Two upright aluminium plates, each 8 mm thick, hold the pelvis frame of a gait trainer between them. When the frame is taken off, nothing keeps their upper ends apart. Your part does that, and closes the gap from above.

Zero is the axis of the upper pivot pin, which crosses both plates; measure forward and up.
- The plates stand 60 mm apart, and their top edge is 22 mm up.
- Each has two 4.5 mm holes, 37 and 105 mm forward and 16 mm up, for M4 x 16 button screws from outside.
- An arm turns on the pin between the plates, and its end sweeps a radius of 24 mm.
- The frame's mast stands from 117 mm forward. It is lifted 14 mm and drawn out forward.
- The back pad's slider, 50 mm wide, runs on the mast. At its lowest, its underside is 22 mm up, and it reaches back to 107 mm forward.

Only hands and cables load it. 60 a year, indoors.

The gap is 60 mm, and flat bar comes 60 mm wide. So the part is a piece of 60 x 10 mm 6061 bar, sawn to length, and its drawn edges set the distance without any milling.

It is 86 mm long, from 28 to 114 mm ahead of the pin. That leaves 4 mm to the arm's sweep and 3 mm to the mast, and closes nearly all that lies between them.

The bar's top lies 1 mm below the plates' edge. At 10 mm thick, its middle falls at 16 mm up, level with the holes, with 3 mm of metal above and below an M4 thread. The four threads are cut in a jig, two in each edge, 9 mm from the ends and 10 mm deep. The screws reach 8 mm into them, two diameters. Two screws a side keep the plates parallel as well as apart.

The pad's slider sets the thickness: at its lowest it lies over the front 7 mm of the bar. On the same holes, a 12 mm bar would lie flush with the plates and leave no gap under it. The screws' holes let the bar sit 0.25 mm high, and then the slider would land on it. The 10 mm bar lies 1 mm below the slider, and still 0.75 mm if it sits high.

CAD program (FreeCAD, mm):

```python
"""Holder bridge. It closes the top of the holder, and keeps its plates apart while the frame is off.
x is forward, y up, and z across from midway between the plates; the upper pivot pin's axis lies at x = -540, y = 225."""

import FreeCAD as App
import Part
from FreeCAD import Vector

BOTH = (1, -1)
PITCH = {3: 0.5, 4: 0.7, 5: 0.8, 6: 1, 8: 1.25, 10: 1.5, 12: 1.75, 18: 1}  # ISO 261: coarse, but for M18 x 1
HOLDER_PIVOT = (-540, 225)
HOLDER_GAP = 60
HOLDER_TOP = HOLDER_PIVOT[1] + 22
BRIDGE_X, BRIDGE_T, BRIDGE_SCREW_XS = (-512, -426), 10, (-503, -435)
BRIDGE_TOP = HOLDER_TOP - 1  # clear of the back pad's slider at its lowest


def block(x0, x1, y0, y1, z0, z1):
    return Part.makeBox(x1 - x0, y1 - y0, z1 - z0, Vector(x0, y0, z0))


def hole(shape, point, way, diameter, depth):
    return shape.cut(Part.makeCylinder(diameter / 2, depth, point, way))


def tapped(shape, point, way, size, depth):
    """A blind tapped hole; its core runs three pitches further."""
    shape = hole(shape, point, way, size, depth)
    return hole(shape, point, way, round(size - PITCH[size] + 0.01, 1), depth + 3 * PITCH[size])


BRIDGE_SCREWS = [(x, BRIDGE_TOP - BRIDGE_T / 2) for x in BRIDGE_SCREW_XS]

half = HOLDER_GAP / 2
bridge = block(*BRIDGE_X, BRIDGE_TOP - BRIDGE_T, BRIDGE_TOP, -half, half)
for x, y in BRIDGE_SCREWS:
    for side in BOTH:
        bridge = tapped(bridge, Vector(x, y, side * half), Vector(0, 0, -side), 4, 10)

result = bridge
Part.show(result)
```
